This gear takes a toy's drive from the motor to an upright steel shaft, slowing it 5.75 times. The motor's pinion has 8 teeth of module 0.5, a 20° pressure angle and a profile shift of +0.4, and runs 13.5 mm from the shaft. The shaft has a 2.0 mm end above a 2.5 mm shoulder; the foot of the shoulder's 45° cone is the height datum. The pinion's teeth reach from -2.7 to +4.3 mm, and a fixed rib crosses above at +4.9 mm. Below, the chassis offers a flat bearing face at -0.2 mm round a 6.1 mm hole. The turntable hangs from the shaft through that hole, so the gear must also keep the shaft from dropping. Torque on the shaft is 4 N·mm in work and 13 N·mm at stall. It runs greased, in dry rooms; 200,000 a year.

Slowing 8 teeth by 5.75 takes 46 teeth. The pinion's shift of +0.4 is answered with -0.4 here, which keeps the centre distance at the standard 0.5 × 54/2 = 13.5 mm.

At stall the tooth force is only 13/11.5 = 1.1 N, so a 2.8 mm face in moulded acetal is ample. The teeth stand from 1.2 to 4.0 mm, within the pinion's length.

Below them is a hub of 8.1 mm diameter. It is wider than the chassis hole, so it lands on the bearing face and carries the shaft and turntable when the toy is picked up. Acetal slides well there.

A recess 1.4 mm deep in the upper face leaves a thin web, which cools evenly and keeps the gear round. The bore is 1.94 mm for a press fit on the 2.0 mm shaft. A small upper hub lengthens its grip to 4.3 mm, beyond the 0.3 mm chamfer at the mouth, and still clears the rib by 0.3 mm.

The part in CadQuery (millimetres):

```python
"""Spur gear. Its hub keeps the carrier (the turntable) in the chassis."""

import math
import cadquery as cq

LEAD = 0.3  # the chamfer at a hole's mouth, on which a pin's shoulder seats
FINE = 0.5
SHIFT = 0.4
BACKLASH = 0.09
PRESSURE_ANGLE = 20
SHAFT_TIGHT = 1.94
SPUR_Z = 46
SPUR_HUB = 1.2
SPUR_W = 2.8
CARRIER_NECK = 6.1


def polar(origin, radius, angle):
    return origin[0] + radius * math.cos(math.radians(angle)), origin[1] + radius * math.sin(math.radians(angle))


def half_tooth(module, teeth, shift, radius):
    """Half the angle, in radians, that an involute tooth fills at that radius."""
    angle = math.radians(PRESSURE_ANGLE)
    roll = math.acos(min(module * teeth * math.cos(angle) / 2 / radius, 1))
    return (module * (math.pi / 2 + 2 * shift * math.tan(angle)) - BACKLASH / 2) / (module * teeth) + math.tan(angle) - angle - math.tan(roll) + roll


def gear(plane, module, teeth, shift):
    """An involute outline with a tooth on +u; the pinions' tips are shortened."""
    pitch = module * teeth / 2
    root, tip = pitch + module * (shift - 1.25), pitch + module * (shift + (0.75 if shift > 0 else 1))
    start = max(root, pitch * math.cos(math.radians(PRESSURE_ANGLE)))
    middle = (2 * start + tip) / 3

    def at(k, side, radius):
        return polar((0, 0), radius, 360 * k / teeth + side * math.degrees(half_tooth(module, teeth, shift, radius)))

    outline = plane.moveTo(*at(0, -1, root))
    for k in range(teeth):
        if start > root:
            outline = outline.lineTo(*at(k, -1, start))
        outline = (
            outline.threePointArc(at(k, -1, middle), at(k, -1, tip))
            .lineTo(*at(k, 1, tip))
            .threePointArc(at(k, 1, middle), at(k, 1, start))
        )
        if start > root:
            outline = outline.lineTo(*at(k, 1, root))
        outline = outline.lineTo(*at(k + 1, -1, root))
    return outline.close()


top = SPUR_HUB + SPUR_W
spur = gear(cq.Workplane("XY", origin=(0, 0, SPUR_HUB)), FINE, SPUR_Z, -SHIFT).extrude(SPUR_W)
spur = spur.cut(
    cq.Workplane("XY", origin=(0, 0, top)).circle((FINE * SPUR_Z - 4.4) / 2).circle(4.8 / 2).extrude(-1.4)
)
spur = spur.union(cq.Workplane("XY", origin=(0, 0, top)).circle(4.8 / 2).extrude(0.6))
spur = spur.union(cq.Workplane("XY").circle((CARRIER_NECK + 2) / 2).extrude(SPUR_HUB))
spur = spur.cut(cq.Workplane("XY").circle(SHAFT_TIGHT / 2).extrude(top + 1))
spur = spur.faces("<Z").edges(cq.selectors.RadiusNthSelector(0)).chamfer(LEAD)

result = spur
```
